The last axis of a robot wrist is driven round two right-angle corners. Each corner uses two of these gears, both alike, at 1:1.

- Shafts of 10 mm cross at 90°. Sizes below count from the crossing point along the shaft.
- The shaft ends at 11.8 mm. The gear is pressed back onto a shim, nominally 0.5 mm, against a shoulder at 21 mm.
- Torque passes through a 3 × 3 × 8 mm parallel key: 1.5 N m at peak, at up to 5,000 rpm.
- In the tightest place, a larger gear turns round the same shaft from 18.2 mm on, with a bore of 20 mm.
- A 50:1 reducer follows. One mesh may add 1 arcmin of play at its output.
- Grease in a closed room; no adjustment in service.
- 6,000 a year.

Two equal gears at 90° have 45° pitch cones. I take 14 teeth of module 2 with a 5.5 mm face. At the mean radius of 12 mm, 1.5 N m gives 125 N on a tooth, about 40 MPa in bending. Wear matters more than strength, so the steel is 16MnCr5, case-hardened.

The blank is turned, the teeth are milled and the keyway is broached. After hardening the bore is ground and the teeth are only tumbled. They keep some distortion, so a mesh gets 0.16 mm of backlash: 0.16 / 14 is 39 arcmin, or 0.8 arcmin behind the reducer. The shim sets it.

The hub is 19 mm across, because it reaches into the turning 20 mm bore with 0.5 mm of air all round. At the narrow end, 2.4 mm of metal stays between the keyway and the tooth roots.

The part in FreeCAD (millimetres):

```python
"""Twist mitre gear."""

import math

import FreeCAD as App
import Part
from FreeCAD import Vector

O, Z = Vector(0, 0, 0), Vector(0, 0, 1)

PRESS = 0.01
MITRE_MODULE = 2
MITRE_BACKLASH = 0.16
SHIM = 0.5
# front of the gear, back of its shim: from the apex
TEETH, FACE, BORE, HUB, FRONT, BACK = 14, 5.5, 10, 19, 11.8, 21
KEY = 3
KEY_ROOM = 1.4


def polar(radius, angle):
    return radius * math.cos(math.radians(angle)), radius * math.sin(math.radians(angle))


def half_tooth(module, teeth, backlash, radius):
    """Half the angle that a 20 degree involute tooth fills at this radius, in degrees."""
    involute, pressure = lambda a: math.tan(a) - a, math.radians(20)
    base = module * teeth / 2 * math.cos(pressure)
    return math.degrees((math.pi / 2 - backlash / 2 / module) / teeth + involute(pressure) - involute(math.acos(min(base / radius, 1))))


def keyway(bore, start, end, width=KEY, room=KEY_ROOM):
    return Part.makeBox(bore / 2 + room, width, end - start, Vector(0, -width / 2, start))


heel = MITRE_MODULE * TEETH / math.sqrt(2)  # cone distance


def mitre_blank():
    """The turned mitre gear; the apex of its cones is the origin."""
    bore = BORE - PRESS
    toe = 1 - FACE / heel
    on_cone = lambda scale, height: (scale * (heel + height) * math.sqrt(2), scale * (heel - height) / math.sqrt(2))
    back, end = on_cone(1, -1.75 * MITRE_MODULE), BACK - SHIM
    outside = [on_cone(toe, MITRE_MODULE), on_cone(1, MITRE_MODULE), back, (HUB, back[1]), (HUB, end - 0.3), (HUB - 0.6, end)]
    inside = [(2 * (toe * heel * math.sqrt(2) - FRONT), FRONT), (bore, FRONT), (bore, end - 0.3), (bore + 0.6, end)]
    points = [Vector(d / 2, 0, z) for d, z in outside + inside[::-1]]
    profile = Part.Face(Part.makePolygon(points + points[:1]))
    # the seam of the turned faces lies in a tooth gap and in the keyway
    profile.rotate(O, Z, 180 / TEETH)
    return profile.revolve(O, Z, 360)


def mitre_gap():
    """Half of a tooth gap on the back cone, root to tip: (half width, height over the pitch cone)."""
    teeth = TEETH * math.sqrt(2)  # Tredgold's equivalent spur gear
    flank = [polar(r, 180 / teeth - half_tooth(MITRE_MODULE, teeth, MITRE_BACKLASH, r)) for r in (heel + k * MITRE_MODULE for k in (-0.7, 0.2, 1.2))]
    flank = [(across, along - heel) for along, across in flank]
    return [(flank[0][0] - 0.05, -1.3 * MITRE_MODULE), *flank]


def gap_wire(half, scale):
    """The whole tooth gap, with a rounded floor, at this share of the cone distance."""
    (w, floor), low, middle, tip = half
    radius = 0.95 * w
    turn = math.atan2(low[1] - floor, low[0] - w)
    tangent = radius * math.tan(turn / 2)
    start = (w - tangent, floor)
    bend = (start[0] + radius * math.sin(turn / 2), floor + radius * (1 - math.cos(turn / 2)))
    stop = (w + tangent * math.cos(turn), floor + tangent * math.sin(turn))

    def at(p, side):
        across, height = p
        return Vector((heel + height) / math.sqrt(2), -side * across, (heel - height) / math.sqrt(2)) * scale

    curves = [
        Part.LineSegment(at(start, -1), at(start, 1)),
        Part.Arc(at(start, 1), at(bend, 1), at(stop, 1)),
        Part.LineSegment(at(stop, 1), at(low, 1)),
        Part.Arc(at(low, 1), at(middle, 1), at(tip, 1)),
        Part.LineSegment(at(tip, 1), at(tip, -1)),
        Part.Arc(at(tip, -1), at(middle, -1), at(low, -1)),
        Part.LineSegment(at(low, -1), at(stop, -1)),
        Part.Arc(at(stop, -1), at(bend, -1), at(start, -1)),
    ]
    return Part.Wire([c.toShape() for c in curves])


half = mitre_gap()
gap = Part.makeLoft([gap_wire(half, scale) for scale in (0.9 - FACE / heel, 1.1)], True, True)
gaps = [gap.rotated(O, Z, (k + 0.5) * 360 / TEETH) for k in range(TEETH)]

result = mitre_blank().cut([*gaps, keyway(BORE, 0, BACK + 1)])
Part.show(result)
```
